The body of a spring-applied holding brake must house its coil and springs and guide the magnetic flux. Distances run rearward from its front face; angles from the right-hand flat of the motor, seen from the rear.

- Armature: flat ring, 50 to 98 mm, 0.3 mm in front when shut.
- Coil on its bobbin: 61.2 to 77.8 mm across, 19.4 mm long, potted in. Leads leave rearward at 35 mm radius, 247.5°, in a 5.5 mm sleeve.
- Six springs, 7.2 mm across, 20 mm long as fitted, pressing on the armature with 84 N each.
- Three M5 screws enter the front by 9 mm, at 22.5° and every 120°; three enter the rear by 7 mm, at 82.5° and every 120°. These and the springs share an 88 mm circle.
- Rear: a holder with its face at 25 mm, a 98 mm register, and a 48 mm hub reaching 16 mm into the body.
- 5,000 a year.

Flux needs soft iron, so I use S235, turned from hollow bar. Coil groove, pockets and threads are then milled and drilled, and the body is blackened.

- The bore is 50 mm, 1 mm clear of the holder's hub all round. The outside is 97.84 mm, a loose fit in the register.
- The groove runs from 61 to 78 mm and is 20 mm deep. The inner pole has 959 mm² of face. The 5 mm of steel behind the groove offers 2π x 30.5 x 5 = 958 mm² at the pole's edge, so the back doesn't choke the flux.
- Six pockets, 7.6 mm wide and 19.7 mm deep, hold the springs. With the 0.3 mm gap this gives the 20 mm fitted length. They sit in the thicker outer pole, halfway between the screws.
- Front threads are 12 mm deep and rear ones 9 mm. Their angles alternate, so they can't meet.

The part in build123d (millimetres):

```python
"""Brake body. Its front face lies at z = 108, and z runs rearward."""

import math
from build123d import *

LEAD_IN = 0.5
HOLDER_Z0 = 133
BRAKE_D = 98
BRAKE_BORE = 50
BRAKE_Z = HOLDER_Z0 - 25
BRAKE_GROOVE = (61, 78, 20)  # inside, outside, depth
BRAKE_PCD = 88
POST_ANGLES = [22.5, 142.5, 262.5]
BRAKE_MOUNT_ANGLES = [a + 60 for a in POST_ANGLES]
SPRING_ANGLES = [POST_ANGLES[0] + 30 + 60 * k for k in range(6)]
POST_THREAD = 12
BRAKE_THREAD = 9
BRAKE_LEAD_ANGLE = 247.5
BRAKE_LEAD_R = 35  # the leads leave toward the rear, through the bearing holder
BRAKE_LEAD_HOLE = 5.5
AIR_GAP = 0.3
SPRING_FITTED = 20
SPRING_POCKET = 7.6
PITCH = {3: 0.5, 4: 0.7, 5: 0.8, 6: 1}


def polar(r, angle):
    return (r * math.cos(math.radians(angle)), r * math.sin(math.radians(angle)))


def on_circle(diameter, angles):
    return [polar(diameter / 2, a) for a in angles]


def outline(points):
    """A face through points (x, y), or (x, y, radius) where the corner is rounded."""
    with BuildSketch() as sketch:
        Polygon(*[p[:2] for p in points], align=None)
        for x, y, *radius in points:
            if radius:
                fillet(sketch.vertices().sort_by_distance((x, y, 0))[0], radius[0])
    return sketch.face()


def turned(points):
    """The solid of a profile of (r, z) or (r, z, radius) about z."""
    with BuildPart() as body:
        revolve(Plane.XZ.location * outline(points), axis=Axis.Z)
    return body.solid()


def ring(bore, diameter, z0, z1):
    return turned([(bore / 2, z0), (diameter / 2, z0), (diameter / 2, z1), (bore / 2, z1)])


def holes(places, diameter, z0, z1):
    return [Solid.make_cylinder(diameter / 2, abs(z1 - z0), Plane((x, y, min(z0, z1)))) for x, y in places]


def tapped(places, size, z, depth):
    """Blind threads from z, upward if depth is positive; the tap drill goes three pitches further."""
    drilled = depth + math.copysign(3 * PITCH[size], depth)
    return holes(places, size, z, z + depth) + holes(places, size - PITCH[size], z, z + drilled)


BRAKE_BODY_D = BRAKE_D - 0.16
SPRING_DEPTH = SPRING_FITTED - AIR_GAP

r, (groove_in, groove_out, groove_depth) = BRAKE_BODY_D / 2, BRAKE_GROOVE
with BuildPart() as body:
    add(turned([(BRAKE_BORE / 2, BRAKE_Z), (r, BRAKE_Z), (r, HOLDER_Z0 - LEAD_IN), (r - LEAD_IN, HOLDER_Z0), (BRAKE_BORE / 2, HOLDER_Z0)]))
    add(ring(groove_in, groove_out, BRAKE_Z, BRAKE_Z + groove_depth), mode=Mode.SUBTRACT)
    add(holes(on_circle(BRAKE_PCD, SPRING_ANGLES), SPRING_POCKET, BRAKE_Z, BRAKE_Z + SPRING_DEPTH), mode=Mode.SUBTRACT)
    add(tapped(on_circle(BRAKE_PCD, POST_ANGLES), 5, BRAKE_Z, POST_THREAD), mode=Mode.SUBTRACT)
    add(tapped(on_circle(BRAKE_PCD, BRAKE_MOUNT_ANGLES), 5, HOLDER_Z0, -BRAKE_THREAD), mode=Mode.SUBTRACT)
    add(holes([polar(BRAKE_LEAD_R, BRAKE_LEAD_ANGLE)], BRAKE_LEAD_HOLE, BRAKE_Z + groove_depth, HOLDER_Z0), mode=Mode.SUBTRACT)

result = body.part
```
